We need the outer ring of a motor's rotor, 3,000 a year. It holds the magnets and closes their magnetic circuit.

Take z = 0 at the aluminium rim, 60 mm across, that it stands on. From that rim a spigot of 56.96 mm rises 2 mm into the ring, and the two are bonded. The spigot is notched for the magnets' lower ends. Twenty-two neodymium magnets, 5.5 mm wide, 2 mm thick and 8 mm long, are bonded inside from z 0.8 to 8.8, with alternating poles. Their backs are curved to a radius of 28.47 mm, and they give about 0.96 T in the air gap. A fixed rim of the same 60 mm diameter begins at z 10.9 and must never be touched.

Torque reaches 0.45 N m, and speed 545 rpm. The outside is in view and gets handled, in dry air. Nothing may stand out beyond 66 mm diameter.

The ring must carry flux, so it is low-carbon steel; aluminium would leave the magnets without a return path. I turn it from tube, bore and outside in one chucking, which keeps the wall even and the outside running true, then coat it black against rust. The bore is masked and stays bare: a coat of about 0.02 mm would fill the gap round the spigot.

The bore is 57 mm, which leaves 0.03 mm of adhesive behind the magnets and 0.02 mm a side on the spigot. The outside is 60 mm, flush with its neighbours, so the wall is 1.5 mm. Half of each magnet's flux goes each way round: 0.96 T x 2.75 / 1.5 = 1.8 T if it keeps to the magnet's length, and about 1.4 T if it spreads over the ring's full height. A much thinner wall would saturate.

At 10.4 mm high, the ring covers the magnets at both ends and runs 0.5 mm clear of the fixed rim. Chamfers of 0.3 mm lead the spigot and the magnets in.

The part in build123d (millimetres):

```python
"""Rotor ring. The steel yoke behind the magnets; z = 0 lies on the aluminium rim."""

from build123d import *

BODY_D = 60
LEAD_IN = 0.3
BREAK = 0.2
STATOR_D = 52
AIR_GAP = 0.5
MAGNET_T = 2
RING_BORE = STATOR_D + 2 * (AIR_GAP + MAGNET_T)
RING_H = 10.4


def half_section(*corners):
    """The sketch to revolve, from corners (diameter, z) or (diameter, z, chamfer)."""
    with BuildSketch(Plane.XZ) as section:
        Polygon(*[(c[0] / 2, c[1]) for c in corners], align=None)
        for d, z, size in (c for c in corners if len(c) == 3):
            chamfer(section.vertices().sort_by_distance((d / 2, z, 0))[0], size)
    return section.sketch


with BuildPart() as ring:
    revolve(half_section((RING_BORE, 0, LEAD_IN), (BODY_D, 0, BREAK), (BODY_D, RING_H, BREAK), (RING_BORE, RING_H, LEAD_IN)), Axis.Z)

result = ring.part
```
